Each side of a robot's wrist needs a lid, 2,000 a year in all, and one shape has to serve both. The wrist's side face follows three arcs joined by straight lines: 66 mm radius about the tilt axis, and 40 mm about two points 170 mm behind it and 18 mm above and below. A rubber gasket lies on its 10 mm wide rim, with eight M4 threads placed alike above and below the centre line, at 53.9 / 28.6, −2.1 / 61.0, −92 / 56.7 and −191.5 / 45.6 mm. One lid hides a belt drive, the other a moving cable. Within 34 mm of the tilt axis these stand up to 20.5 mm above the gasket, and 39 mm from the axis the cable still stands over 19 mm above it. The belt's small pulley, 36 mm across and 160 mm behind that axis, stands 19 mm above it with its screw. Hot spatter, metal powder and splash water hit the outside, and the lid comes off for every belt change.

Spatter would burn into a plastic lid, and bent sheet can't follow these arcs with a raised middle. I cast it in A356 on a core and mill the sole, which has to seal.

The outline copies the wrist's face. A 6 mm flange carries the screws and stays flat between them, so the gasket is squeezed evenly. Each hole has a shallow 8 mm spot face, because a screw head needs a true seat on a cast skin.

Inside the flange the lid rises to 25 mm. Its roof is 3.5 mm thick, which leaves 21.5 mm inside, 1 mm above the highest contents. The sides are about 4 mm thick and slope by nearly 28°, so the casting leaves the sand easily and powder slides off. The top edge is rounded by 6 mm.

The holes mirror about the centre line, so the same piece turns over to fit the other side.

The model, in CadQuery:

```python
"""Wrist cover."""

import math
import cadquery as cq


def polar(radius, angle):
    return radius * math.cos(math.radians(angle)), radius * math.sin(math.radians(angle))


WRIST_OUTLINE = ((0, 0, 66), (-170, 18, 40), (-170, -18, 40))  # x, y, radius of the outline's arcs; the origin lies on the tilt axis
COVER_FLANGE_T, COVER_H, COVER_WALL, COVER_FOOT, COVER_TOP, COVER_STOCK = 6, 25, 3.5, 11, 21, 2
COVER_SCREWS = tuple((x, s * z) for s in (1, -1) for x, z in (polar(61, 28), polar(61, 92), (-92, 56.7), (-170 + polar(35, 128)[0], 18 + polar(35, 128)[1])))
COVER_HOLE_D, COVER_SINK_D, COVER_SINK_DEPTH = 4.5, 8, 1


def cover_section(z, inset):
    """The outline that a band takes round the wrist's circles, listed anticlockwise."""
    circles = [(x, y, r - inset) for x, y, r in WRIST_OUTLINE]
    ways = []
    for (ax, ay, ra), (bx, by, rb) in zip(circles, [*circles[1:], circles[0]]):
        ways.append(math.degrees(math.atan2(by - ay, bx - ax) - math.acos((ra - rb) / math.hypot(bx - ax, by - ay))))
    outline = cq.Workplane("XY", origin=(0, 0, z))
    for k, (x, y, r) in enumerate(circles):
        start, sweep_angle = ways[k - 1], (ways[k] - ways[k - 1]) % 360
        first, middle, last = [
            (x + dx, y + dy) for dx, dy in (polar(r, start + f * sweep_angle) for f in (0, 0.5, 1))
        ]
        outline = outline.lineTo(*first) if k else outline.moveTo(*first)
        outline = outline.threePointArc(middle, last)
    return outline.close().val()


def lofted(*sections):
    """A straight-sided body through (z, inset) sections of the outline."""
    return cq.Workplane(obj=cq.Solid.makeLoft([cover_section(z, inset) for z, inset in sections], True))


def cover_outside():
    flange = lofted((-COVER_STOCK, 0), (COVER_FLANGE_T - 1, 0.3), (COVER_FLANGE_T, 1.3))
    crown = lofted((COVER_FLANGE_T - 1, COVER_FOOT - 0.5), (COVER_H, COVER_TOP)).edges(">Z").fillet(6)
    cover = flange.union(crown)
    # the crown's foot is the inner boundary of the flange's top face
    flange_top = cover.faces("|Z").faces(">Z[1]").val()
    return cover.newObject(flange_top.innerWires()[0].Edges()).fillet(3)


def cover_core():
    return lofted((-COVER_STOCK, COVER_FOOT + 0.5), (COVER_H - COVER_WALL, COVER_TOP + 2.5)).edges(">Z").fillet(3)


def make_wrist_cover():
    sole = cq.Workplane("XY", origin=(-72, 0, 0)).rect(300, 150).extrude(-6)
    return (
        cover_outside()
        .cut(cover_core())
        .cut(sole)
        .copyWorkplane(cq.Workplane("XY", origin=(0, 0, COVER_FLANGE_T)))
        .pushPoints(COVER_SCREWS)
        .cboreHole(COVER_HOLE_D, COVER_SINK_D, COVER_SINK_DEPTH)
    )


result = make_wrist_cover()
```
